Drivers hook a shackle into the ends of the skid and drag a generator set of about 3.4 t across a yard. The hole they use is 52 mm across, in a rail web of 5 mm S235. Please design the piece that strengthens it.

Take the hole's centre as datum. The web's edge runs past at 45°, 50 mm away toward the ground and the skid's end, with a strap along it, 70 mm wide and square to the web. The rail's foot lies 59 mm below. On the outside of the web there are 62 mm of free depth. The shackle's pin is 25 mm and must pass freely.

Count on 20 kN in the plane of the web, all on one hole when the pull is askew. Mud, rain and scraped paint are normal. We use 1,200 a year.

A 25 mm pin pulling 20 kN on the bare web presses on 25 × 5 mm, which is 160 MPa, and a thin edge wears under a shackle. More thickness is needed only round the hole, so a thicker rail would be wasted steel.

I weld on a flat ring of 8 mm S235, the same steel as the web. Together they are 13 mm thick, and the pressure falls to 20,000 / (25 × 13) = 62 MPa. The bore is 52 mm, flush with the hole, so the pin meets one continuous face.

The outside is 86 mm. That gives a band 17 mm wide and leaves 50 − 43 = 7 mm to the sloping edge, enough for a fillet weld all round if the ring goes on before the strap. The ring is laser cut from plate and needs no bend or machining. It is coated together with the skid.

As drawn, the strap is unbroken, and until it has a gap the ring can't be used for towing. A shackle with a 25 mm pin opens about 37 mm and can't straddle a strap of 70 mm. I therefore ask the strap's designer for a gap across its full width, from 32 mm below the hole's centre to 39 mm above it. The shackle's eyes are about 50 mm across, so they pass level through these 71 mm, and the shackle closes round the bare edge of the web. The gap parts the strap in two, and each piece needs its own weld to the web. The ring stays the same.

CAD program (FreeCAD, mm):

```python
"""Towing ring."""

import FreeCAD as App
import Part
from FreeCAD import Vector

TOW_HOLE = 52
TOW_RING = 86
TOW_RING_T = 8

ring = Part.makeCylinder(TOW_RING / 2, TOW_RING_T)
bore = Part.makeCylinder(TOW_HOLE / 2, TOW_RING_T + 2, Vector(0, 0, -1))

result = ring.cut(bore)
Part.show(result)
```
